Design the rotating top of a drone's lift motor, which joins magnets, shaft and propeller and lets cooling air out of the windings. Heights are below the propeller's flat seat: the magnet ring (bore 85, outside 88 mm) begins at 11.5, the magnets inside it at 15, and the upper bearing, with a 0.9 mm wave washer on it, at 15 too. Of the parts that stand still, the windings reach up to 12.6 and out to radius 38.2, and the bearings' carrier up to 13, with a 26.1 mm bore round the hub. The shaft is 14.98 mm with a 19 mm head that rests on the seat. Four M4 screws at (±6, ±15) hold the propeller, whose two blade pins at x ±30 reach down to 10 with M6 nuts on them. A 104 mm fan is held by three M3 screws at radius 47.5, at 30°, 150° and 270° from the x axis. Peak torque is 15 N m, proof lift 395 N and top speed 3,080 rpm, outdoors in spray; 80,000 are made a year.

Torque enters at the rim and leaves at the propeller screws, while lift goes into the shaft's head. A 3 mm plate with a deep hub does both. It is die-cast in A380 and turned where it mates.

The 84.94 mm spigot and the 14.94 mm bore are cut in one chucking, so the magnets run true to the shaft. The bore is 0.04 mm under the shaft for a press fit. The propeller seat is then faced from that spigot, so that the blades track. The magnet ring is bonded on: 15 N m at 42.5 mm radius is 353 N, about 0.6 MPa over the spigot's 2.2 mm of straight height.

Eight 15 mm openings on a 30.5 mm radius let the air through, and two of them clear the tips of the blade pins. Bosses carry the four M4 threads up to the seat. The hub's nose ends 14.1 mm below the seat, where it presses the wave washer.

CAD program (FreeCAD, mm):

```python
"""Rotor bell. Z points up the shaft, and the propeller's seat lies at 88. With shaft, magnet ring and fan it is balanced to G6.3; the putty that does this, inside the spigot, is left off"""

import math
import FreeCAD as App
import Part
from FreeCAD import Vector

CAN_BORE = 85
FAN_D = 104
BELL_Z = 76.5
BELL_PLATE = 3
BELL_TOP = 88
BEARING_W = 9
UPPER_BEARING = 64
BELL_BORE = 14.94
FAN_SCREWS = (3, 47.5, 30)
HUB_SCREWS = [(x, y) for x in (-6, 6) for y in (-15, 15)]


def sin(degrees):
    return math.sin(math.radians(degrees))


def cos(degrees):
    return math.cos(math.radians(degrees))


def tan(degrees):
    return math.tan(math.radians(degrees))


def circle_of(count, radius, start=0):
    """Places evenly spread on a circle."""
    return [(radius * cos(start + 360 * k / count), radius * sin(start + 360 * k / count)) for k in range(count)]


def arcs(corners):
    """A polygon of corners (radius, height, corner radius) in the XZ plane: each corner's first, middle and last point."""
    points, out = [Vector(c[0], 0, c[1]) for c in corners], []
    for k, p in enumerate(points):
        if len(corners[k]) == 2:
            out.append((p, p, p))
            continue
        r = corners[k][2]
        u = (points[k - 1] - p).normalize()
        v = (points[(k + 1) % len(points)] - p).normalize()
        half = u.getAngle(v) / 2
        reach = r / math.tan(half)
        out.append((p + u * reach, p + (u + v).normalize() * (r / math.sin(half) - r), p + v * reach))
    return out


def outline(corners):
    ends, edges = arcs(corners), []
    for (a, m, b), (c, _, _) in zip(ends, ends[1:] + ends[:1]):
        if (a - b).Length > 1e-6:
            edges.append(Part.Arc(a, m, b).toShape())
        edges.append(Part.makeLine(b, c))
    return Part.Wire(edges)


def spun(corners):
    """The outline (radius, height, corner radius) revolved about Z."""
    return Part.Face(outline(corners)).revolve(Vector(0, 0, 0), Vector(0, 0, 1), 360)


def peg(x, y, d, z0, z1, draft):
    """A boss or pin that is d across at z0 and narrows toward z1 by the draft."""
    high = z1 - z0
    solid = Part.makeCone(d / 2, d / 2 - high * tan(draft), high, Vector(x, y, z0))
    # the seam faces the shaft
    solid.rotate(Vector(x, y, z0), Vector(0, 0, 1), math.degrees(math.atan2(-y, -x)))
    return solid


def tapped(x, y, z, size, depth):
    """A tapped hole down from z; threads stand at their major diameter."""
    return Part.makeCylinder(size / 2, depth + 1, Vector(x, y, z - depth))


def bell_holes():
    return [*(tapped(x, y, BELL_TOP, 4, 13) for x, y in HUB_SCREWS),
            *(tapped(x, y, BELL_Z + BELL_PLATE, 3, 4) for x, y in circle_of(*FAN_SCREWS))]


top, nose, spigot = BELL_Z + BELL_PLATE, UPPER_BEARING + BEARING_W + 0.9, CAN_BORE / 2 - 0.03
rim = [(spigot - 0.4, BELL_Z - 2.6), (spigot, BELL_Z - 2.2), (spigot, BELL_Z)]
bore = [(BELL_BORE / 2, BELL_TOP), (BELL_BORE / 2, nose)]

bell = spun([*bore, (11, nose), (11.2, BELL_Z, 1), (39.8, BELL_Z, 0.8), (40.1, BELL_Z - 2.6), *rim, (FAN_D / 2, BELL_Z), (FAN_D / 2 - 0.08, top), (13.5, top, 1),
             (13.1, BELL_TOP)])
# the hub's seam lies under a boss
bell.rotate(Vector(0, 0, 0), Vector(0, 0, 1), math.degrees(math.atan2(15, 6)))
bell = bell.multiFuse([peg(x, y, 9, top - 1, BELL_TOP, 2) for x, y in HUB_SCREWS]).removeSplitter()
bell = bell.cut([peg(x, y, 15, BELL_Z - 0.5, top + 1, -5) for x, y in circle_of(8, 30.5)])  # cooling air; two of them clear the blade pins
bell = bell.cut(bell_holes())

result = bell
Part.show(result)
```
